The carriage of a robot's floor track drives itself along this toothed bar. A module 3, 20° pinion, 45 teeth and 30 wide, works with its pitch line 47 mm from a shoulder at the bar's back; the shoulder is 3 mm high. A felt pinion runs 151 mm ahead and greases the teeth. The carriage moves 2,440 mm between its end stops and pushes with up to 5.9 kN either way, in grinding dust. The bar lies on a milled steel ledge that reaches 40 mm out from the shoulder and is made of three 997 mm lengths with 2 mm gaps; it can be drilled to suit. 150 tracks are built a year, with one bar each.

Drive pinion and felt pinion together sweep 2,440 + 151 = 2,591 mm. One bar with 318 teeth, 2,996.7 mm long, covers this without a joint in the pitch.

The section is 50 × 30. With 29 mm of engaged face, 5.9 kN puts about 140 MPa on the tooth root (5,900 / (29 × 3 × 0.48)). C45 carries that, and it can be induction hardened on the flanks, where dust would wear soft teeth. The teeth are milled with a rack cutter, as hobbing needs a blank that turns.

The pinion also pushes the bar away with 5.9 × tan 20° = 2.1 kN, which the shoulder takes. The screws resist the thrust along the track and keep the bar from tipping over the low shoulder.

There are 36 holes for M8 at 83.25 mm pitch, 16 mm from the back. Twelve fall on each ledge length, and none meets a gap. The heads stand on top, 21 mm clear of the pinion's tips.

The part in build123d (millimetres):

```python
"""Rack."""

import math
from collections import namedtuple
from build123d import *

CLEARANCE = {3: 3.4, 4: 4.5, 5: 5.5, 6: 6.6, 8: 9, 10: 11, 12: 13.5, 16: 17.5, 20: 22}
COUNTERBORE = {4: 8, 5: 10, 6: 11, 8: 14, 10: 18, 12: 20, 16: 26, 20: 33}
CUT = Mode.SUBTRACT


def grid(xs, ys):
    return [(x, y) for x in xs for y in ys]


def turn(outline, at=Plane.XY, mode=Mode.ADD):
    """An outline of (diameter, z), closed along the axis and revolved about it."""
    points = [(0, outline[0][1])] * bool(outline[0][0]) + [(d / 2, z) for d, z in outline] + [(0, outline[-1][1])] * bool(outline[-1][0])
    with BuildSketch(Plane(at.origin, at.x_dir, -at.y_dir)) as half:
        Polygon(*points, align=None)
    revolve(half.sketch, Axis(at.origin, at.z_dir), mode=mode)


Holes = namedtuple("Holes", "at spots d depth kind m thread sink pitch seat", defaults=(0, 0))


def clear(at, spots, m, grip, sink=0):
    """Screw holes; the plane is the heads' seat, sunk so far under the face."""
    return Holes(at, spots, CLEARANCE[m], grip, "through", m, 0, sink)


def drill(*sets):
    for h in sets:
        outline = [(h.seat or COUNTERBORE[h.m], z) for z in (h.sink, 0)] if h.sink else []
        outline += [(h.m, 0), (h.m, -h.thread)] if h.thread else []
        if h.depth > h.thread:
            outline += [(h.d, -h.thread), (h.d, -h.depth)]
        if h.kind in ("blind", "dowel"):
            outline.append((0, -h.depth - h.d / 2 / math.tan(math.radians(59))))
        with BuildPart() as bit:
            turn(outline)
        add([h.at * Pos(*spot) * bit.part.solid() for spot in h.spots], mode=CUT)


BACKLASH = 0.1
PRESSURE = math.radians(20)
RACK_MODULE = 3
RACK_TEETH = 318
RACK_W = 50
RACK_H = 30
RACK_SCREWS = 36
RACK_PITCH = math.pi * RACK_MODULE
RACK_L = RACK_TEETH * RACK_PITCH


def row(count, pitch):
    return [(k - (count - 1) / 2) * pitch for k in range(count)]


RACK_HOLES = clear(Plane.XY.offset(RACK_H), grid(row(RACK_SCREWS, RACK_L / RACK_SCREWS), [16]), 8, RACK_H)

line, half, slope = RACK_W - RACK_MODULE, RACK_PITCH / 4 + BACKLASH / 2, math.tan(PRESSURE)
with BuildSketch() as gap:
    Polygon(*[(s * (half + h * slope), line + h) for s, h in ((-1, -1.25 * RACK_MODULE), (1, -1.25 * RACK_MODULE), (1, RACK_MODULE + 1), (-1, RACK_MODULE + 1))], align=None)
    fillet(gap.vertices().group_by(Axis.Y)[0], 0.2 * RACK_MODULE)
with BuildPart() as rack:
    with BuildSketch():
        Rectangle(RACK_L - 0.4, RACK_W, align=(Align.CENTER, Align.MIN))
        with GridLocations(RACK_PITCH, 0, RACK_TEETH + 1, 1):
            add(gap.sketch, mode=CUT)
    extrude(amount=RACK_H)
    drill(RACK_HOLES)

result = rack.part
```
